Between two upright hangers with inner faces 116 mm apart, a piece is needed to carry the guided air cylinder that presses on a bag. Heights count from the hangers' lower edge. The hangers have M6 clearance holes at 20 and 85 mm, on a line 30 mm behind the cylinder's axis. The cylinder's back face lies 24 mm behind that axis, and four M6 screws come through its body at 22 mm either side of the middle, at heights of 15 and 110 mm, standing out 12 mm. A small optical sensor goes on the opposite face with two M3 at heights of 9 and 33 mm. The cylinder pushes down with up to 482 N and pulls up with up to 362. Build rate is 100 a year.

The hanger holes lie 6 mm behind the cylinder's back face, so a 12 mm flat bar puts its mid-plane right on them. I saw it from 6061 bar and mill only the ends, because the 116 mm length sets the hangers parallel.

The cylinder's M6 screws find 12 mm of thread right through the bar. Each end has two M6, 15 mm deep, with 3 mm of metal on either side. The push acts 30 mm off the mid-plane, so it tips the bridge with 482 × 0.030 = 14.5 N m. The end screws stand 65 mm apart and take that as a couple of about 220 N, shared by both ends.

At 130 mm high, the bar reaches 20 mm above the top cylinder screws. Two M3 threads hold the sensor, and the piece is anodised.

The part in CadQuery (millimetres):

```python
"""Bridge. Stands between the hangers and carries the press cylinder."""

import cadquery as cq

PITCH = {3: 0.5, 4: 0.7, 6: 1, 8: 1.25, 10: 1.5}  # ISO 261 coarse
TAP_DRILL = {3: 2.5, 4: 3.3, 6: 5, 8: 6.8, 10: 8.5}
TOP = 615  # the tool flange, above the tips of the open tines
PROFILE = 40
EDGE_M6 = 15
PRESS_Z = TOP - 337
STRIP_T = 12
CROSS_Z = PRESS_Z + PROFILE / 2 + STRIP_T
GUIDE_Z = CROSS_Z + STRIP_T
GUIDE_HOLES = [(x, z) for x in (-22, 22) for z in (58, 153)]
HANGER_X = 58
HANGER_BOTTOM = TOP - 250
BRIDGE_H, BRIDGE_SCREWS = 130, (20, 85)
SENSOR_Z = TOP - 229
SENSOR_HOLES = ((0, -12), (0, 12))
BOTH = (1, -1)


def drill_depth(size, depth):
    """The full diameter of a blind thread's core hole runs this deep."""
    return depth + 1.8 * PITCH[size]


BRIDGE_TAPS = {6: [(x, GUIDE_Z + z - HANGER_BOTTOM) for x, z in GUIDE_HOLES],
               3: [(x, SENSOR_Z + z - HANGER_BOTTOM) for x, z in SENSOR_HOLES]}

bridge = cq.Workplane("XY").box(2 * HANGER_X, STRIP_T, BRIDGE_H, centered=(True, True, False))
for size, points in BRIDGE_TAPS.items():
    bridge = bridge.cut(
        cq.Workplane("XZ").pushPoints(points).circle(size / 2).extrude(STRIP_T, both=True)
    )
for s in BOTH:
    end = cq.Workplane("YZ", origin=(s * HANGER_X, 0, 0))
    screws = [(0, z) for z in BRIDGE_SCREWS]
    for d, depth in ((6, EDGE_M6), (TAP_DRILL[6], drill_depth(6, EDGE_M6))):
        bridge = bridge.cut(end.pushPoints(screws).circle(d / 2).extrude(-s * depth))

result = bridge
```
